Please design the piece that keeps two ball bearings apart in a track's pivot.

The bearings are 6004 (20 × 42 × 12 mm), and their inner rings are 27 mm over the outside. They are pressed into a housing with 28.5 mm between their facing sides. Between the seats the housing's bore is 37 mm.

The piece goes in before the second bearing. Later a 19.97 mm axle with a 1 mm chamfer is pushed through all three, and nobody can see or reach inside then. A nut clamps lever, inner rings and this piece against the axle's shoulder. The axle rocks 10° each way; the housing stands still. The seals keep most water out. 120 a year.

Clamping sets the length, 28.5 mm; blind assembly sets the rest. The part is turned from stainless 303, which needs no coating that could upset the length.

The tube is 25 mm outside, so it bears on the 27 mm inner rings and stays off seals and outer rings. Its bore is 20.2 mm. Inside its 0.3 mm chamfer each end face has 147 mm², but the inner rings' rounded corners, up to 1 mm, can leave only 87 mm² of that in contact. A 10 kN clamp then gives 114 MPa, still below the 240 MPa at which annealed 303 typically yields.

A plain tube would drop 6 mm in the housing before the axle arrives, and the axle would hit its end. So a collar in the middle, 36.4 mm across and 8 mm wide, holds it within 0.3 mm of centre. The axle's 1 mm chamfer finds the bore from there.

Once the axle is in, the tube can move only 0.12 mm off centre. The axle's play in the inner rings adds 0.015 mm, which leaves 0.17 mm of the collar's 0.3 mm. Turning to ±0.1 mm on bore, collar and housing can use up 0.15 mm, so the collar stays clear of the housing when the axle rocks. Bore and collar are turned in one chucking, so that they run true to each other and keep the last 0.02 mm. With a 20.5 mm bore only 0.02 mm would be left before those tolerances, and the collar could rub.

CAD program (build123d, mm):

```python
"""Bearing spacer."""

from build123d import *

Z = Vector(0, 0, 1)
BEARINGS = {"6001": (12, 17.1, 28, 8), "6004": (20, 27, 42, 12), "6805": (25, 28.8, 37, 7), "608": (8, 12.5, 22, 7)}  # bore, inner ring, outside, width
LEAD = 0.5  # lead-in chamfers
MOUNT_L = 48
MOUNT_PILOT = (46, 4.5)
AXLE_D = 20
SPACER, SPACER_COLLAR = (25, AXLE_D + 0.2), (36.4, 8)  # the collar centres the bearing spacer in the mount; the close bore then keeps it from rubbing there
CHASSIS_X = 109
MOUNT_Z = (CHASSIS_X - MOUNT_PILOT[1], CHASSIS_X + MOUNT_L)


def disc(diameter, start, end, mode=Mode.ADD):
    with Locations((0, 0, (start + end) / 2)):
        Cylinder(diameter / 2, abs(end - start), mode=mode)


def lead_in(part, *rims, size=LEAD):
    """Chamfers the round edges (diameter, z) about the z axis."""
    chamfer([e for e in part.edges().filter_by(GeomType.CIRCLE) for d, z in rims if abs(e.radius - d / 2) < 1e-3 and (e.arc_center - Z * z).length < 1e-3], size)


length, (collar, wide) = MOUNT_Z[1] - MOUNT_Z[0] - 2 * BEARINGS["6004"][3], SPACER_COLLAR
with BuildPart() as part:
    disc(SPACER[0], 0, length)
    disc(collar, (length - wide) / 2, (length + wide) / 2)
    disc(SPACER[1], 0, length, Mode.SUBTRACT)
    lead_in(part, (SPACER[0], 0), (SPACER[0], length), size=0.3)

result = part.part
```
